Between a robot's tool flange and the clamp of its plasma torch there has to be a stiff, light spacer. Distances are from the flange's face.

- Rear: an insulating disc with a spigot 71.9 mm across and a bearing face at 6 mm. Behind the spigot its rim, 84 across, comes forward to 3 mm. Eight M4 screws on a 56 circle come from the front, each in an insulating sleeve 5.4 across. They must not touch this part.
- Under the screw heads lie two loose rings, 65.5 and 64 across, that are put in from the front.
- Front: the clamp seats at 96 mm with a spigot 65.8 across and 4 long. Its four M4 screws sit at ±33 by ±16 mm.
- The torch, 36 across, reaches back to 60 mm. Its lead's plug, 46 across, passes right through.
- The robot carries 12 kg in all. 200 a year.

The seats at both ends are round and on one axis, so it is a tube with a web, turned from 6061 hollow bar. Aluminium keeps it to about 0.56 kg of the 12.

The outside is 84 mm. The rear has a 72 mm recess over the disc's spigot. It starts at 3.3, so the mount bears on the disc's face at 6 and not on its rim.

An 8 mm web takes the clamping. Its eight holes are 5.5, room for the sleeves that keep the screws off the metal. Its 48 mm bore passes the plug.

In front of the web the bore opens to 66. That lets both loose rings and a screwdriver in, leaves room round the back of the torch, and centres the clamp's spigot. The 9 mm wall holds the clamp's four M4 threads, 9 deep.

The model, in CadQuery:

```python
"""Torch mount."""

import math
import cadquery as cq

LEAD = 0.6  # lead-in chamfer
PITCH = 0.7
DRILL_POINT = 140

MOUNT_D = 84
PLUG_WAY = 48  # every bore from the flange to the holder passes the M40 plug of the torch's lead, 46 across
INSULATOR_END = 6
MOUNT_START, MOUNT_END = 3.3, 96
SHOULDER = 14
SOCKET_D, HOLDER_BORE = 72, 66
BUSH_D = 5.5
THREAD_D, THREAD_LENGTH = 4, 9

# Corners (radius, z); every edge that stands out has a lead-in.
outside = [
    (MOUNT_D / 2 - LEAD, MOUNT_START),
    (MOUNT_D / 2, MOUNT_START + LEAD),
    (MOUNT_D / 2, MOUNT_END - LEAD),
    (MOUNT_D / 2 - LEAD, MOUNT_END),
]
bore = [
    (SOCKET_D / 2 + LEAD, MOUNT_START),
    (SOCKET_D / 2, MOUNT_START + LEAD),
    (SOCKET_D / 2, INSULATOR_END),
    (PLUG_WAY / 2 + LEAD, INSULATOR_END),
    (PLUG_WAY / 2, INSULATOR_END + LEAD),
    (PLUG_WAY / 2, SHOULDER - LEAD),
    (PLUG_WAY / 2 + LEAD, SHOULDER),
    (HOLDER_BORE / 2, SHOULDER),
    (HOLDER_BORE / 2, MOUNT_END - LEAD),
    (HOLDER_BORE / 2 + LEAD, MOUNT_END),
]
mount = cq.Workplane("XZ").polyline(outside + bore[::-1]).close().revolve(360, (0, 0, 0), (0, 1, 0))

# insulating bushes
bushes = (
    cq.Workplane("XY", origin=(0, 0, INSULATOR_END))
    .polarArray(56 / 2, 0, 360, 8)
    .circle(BUSH_D / 2)
    .extrude(SHOULDER - INSULATOR_END)
)

# holder
drill_r = (THREAD_D - PITCH) / 2
drill_depth = THREAD_LENGTH + 3 * PITCH
tip = drill_r / math.tan(math.radians(DRILL_POINT / 2))
tapped = (
    cq.Workplane("XZ")
    .polyline([
        (0, 0),
        (THREAD_D / 2, 0),
        (THREAD_D / 2, -THREAD_LENGTH),
        (drill_r, -THREAD_LENGTH),
        (drill_r, -drill_depth),
        (0, -drill_depth - tip),
    ])
    .close()
    .revolve(360, (0, 0, 0), (0, 1, 0))
    .val()
)
holder = (
    cq.Workplane("XY", origin=(0, 0, MOUNT_END))
    .rarray(66, 32, 2, 2)
    .eachpoint(lambda loc: tapped.moved(loc))
)

result = mount.cut(bushes).cut(holder)
```
